This is the floor of a small four-rotor aircraft, 800 a year, and what stands on it is screwed from below with M2. From the aircraft's middle, x forward, the screws stand at (±10, ±10), with 90° countersunk heads 4.5 mm across, and at (±12, ±19.8) for four arms that leave at 54.9° to x; at (-56.6, ±9.75) and (24, ±12.5) for standoffs; at (47.2, ±12.5) for the camera cage; and on a 25.5 mm square about (-36.6, 0) for the video transmitter, with the other common board pattern spare at both squares (25.5 mm in the middle, 20 mm at the tail). Each arm lifts with 5 N at 69.5 mm from the middle, and the aircraft has only 2 g in hand.

Twenty-six holes in one flat piece, with grams counted, call for sheet. Phenolic laminate has about half aluminium's density, and a router cuts the whole outline and every hole without tooling.

The thickness is 2 mm. The countersinks go 1.15 mm deep, which leaves 0.85 mm of straight hole under each head; in 1.5 mm sheet only 0.35 mm would remain. They are on the underside, so the plate is routed with that side up. All holes are 2.2 mm, free for M2.

Four lobes follow the arms out to 27 mm from the middle, so each arm is supported beyond its outer screw. Between the screw groups the outline draws in. Three windows, under the transmitter, the boards and the camera, take out about 1 g, half of what the aircraft has in hand. Outer corners are mostly rounded to 2 mm and window corners to 2.5 mm.

CAD program (build123d, mm):

```python
"""Bottom plate."""

import math
from build123d import *

DIAGONAL = 139
ROTOR_X = 40
ARM_REACH = DIAGONAL / 2
ARM_ANGLE = math.degrees(math.acos(ROTOR_X / ARM_REACH))
ROTORS = {"rear right": (-1, -1, 1, 238), "front right": (1, -1, -1, 59),
          "front left": (1, 1, 1, 56), "rear left": (-1, 1, -1, 3)}
CORNERS = [(sx, sy) for sx, sy, _, _ in ROTORS.values()]
SIDES = (-1, 1)
BOTTOM_T = 2
M2_CLEAR = 2.2
SINK_D = 4.5  # ISO 10642 M2 head
STACK_PITCH, WIDE_PITCH = 20, 25.5  # the two usual board patterns
ARM_SCREW = (12, 19.8)
REAR_POST, FRONT_POST = (-56.6, 9.75), (24, 12.5)
CAGE_SCREW_X = 47.2
VIDEO_X = -36.6
ARM_INNER = [(26.5, 4.6), (28.4, 4.1), (58, 3.3)]
ARM_OUTER = [(58, -2.6), (26.5, -3)]
ARM_FLARE, LOBE_REACH = (5.6, 17.5), 27
BOTTOM_REAR = [(-57, 0), (-57, 5.5), (-59.6, 7.5), (-59.6, 12), (-55, 13), (-52.5, 15.3), (-47, 15.3), (-44, 13),
               (-30, 13), (-27, 15.3), (-21, 15.3), (-17.5, 14)]
BOTTOM_FRONT = [(18, 16), (25, 15.4), (28.5, 13.4), (35, 13.4), (39, 14.6), (50.6, 14.6, 0.6), (50.6, 10.2, 0.6), (47.5, 8), (47.5, 0)]
BOTTOM_WINDOWS = [(VIDEO_X, 13, 13), (0, 9, 8), (40, 10, 13)]  # x, length, width
LOW = (Align.CENTER, Align.CENTER, Align.MIN)


def outline(points, radius=0.0):
    """A face through (x, y) corners, each rounded by radius or by a third value of its own."""
    corners, ends, edges = [Vector(p[0], p[1]) for p in points], [], []
    for k, here in enumerate(corners):
        back, on = corners[k - 1] - here, corners[(k + 1) % len(corners)] - here
        half = math.radians(back.get_angle(on)) / 2
        wanted = points[k][2] if len(points[k]) > 2 else radius
        if not wanted or half > math.radians(89):
            ends.append((here, here))
            continue
        run = min(wanted / math.tan(half), 0.48 * back.length, 0.48 * on.length)
        sag = run * math.tan(half) * (1 / math.sin(half) - 1)
        back, on = back.normalized(), on.normalized()
        ends.append((here + back * run, here + on * run))
        edges.append(Edge.make_three_point_arc(ends[-1][0], here + (back + on).normalized() * sag, ends[-1][1]))
    edges += [Edge.make_line(ends[k - 1][1], ends[k][0]) for k in range(len(ends))]
    face = Face(Wire.combine(edges)[0])
    return face if face.normal_at().Z > 0 else -face


def flipped(points):
    return [(p[0], -p[1], *p[2:]) for p in reversed(points)]


def both_halves(points):
    """A whole outline from its half at y >= 0."""
    half = [p for k, p in enumerate(points) if p[1] or points[k - 1 if k else 1][0] != p[0]]
    return half + flipped([p for p in half if p[1]])


def fore_and_aft(points):
    return [(-p[0], *p[1:]) for p in reversed(points)] + list(points)


def turned(point, angle):
    c, s = math.cos(math.radians(angle)), math.sin(math.radians(angle))
    return (point[0] * c - point[1] * s, point[0] * s + point[1] * c, *point[2:])


def pattern(x, y, about=0):
    return [(about + sx * x, sy * y) for sx, sy in CORNERS]


def pair(x, y):
    return [(x, side * y) for side in SIDES]


STACK_HOLES = pattern(STACK_PITCH / 2, STACK_PITCH / 2)
SPARE_HOLES = pattern(WIDE_PITCH / 2, WIDE_PITCH / 2)
ARM_HOLES = pattern(*ARM_SCREW)
VIDEO_HOLES = pattern(WIDE_PITCH / 2, WIDE_PITCH / 2, VIDEO_X)
POST_HOLES = pair(*REAR_POST) + pair(*FRONT_POST)
CAGE_HOLES = pair(CAGE_SCREW_X, FRONT_POST[1])
LOBE = [ARM_FLARE, turned((LOBE_REACH, ARM_INNER[0][1], 2.5), ARM_ANGLE), turned((LOBE_REACH, ARM_OUTER[1][1], 2.5), ARM_ANGLE)]

with BuildPart() as plate:
    with BuildSketch():
        add(outline(both_halves(BOTTOM_REAR + fore_and_aft(LOBE) + BOTTOM_FRONT), 2))
        for x, length, width in BOTTOM_WINDOWS:
            with Locations((x, 0)):
                RectangleRounded(length, width, 2.5, mode=Mode.SUBTRACT)
        with Locations(STACK_HOLES + SPARE_HOLES + ARM_HOLES + VIDEO_HOLES + POST_HOLES + CAGE_HOLES
                       + pattern(STACK_PITCH / 2, STACK_PITCH / 2, VIDEO_X)):
            Circle(M2_CLEAR / 2, mode=Mode.SUBTRACT)
    extrude(amount=BOTTOM_T)
    with Locations(STACK_HOLES):  # countersinks
        Cone(SINK_D / 2, M2_CLEAR / 2, (SINK_D - M2_CLEAR) / 2, align=LOW, mode=Mode.SUBTRACT)

result = plate.part
```
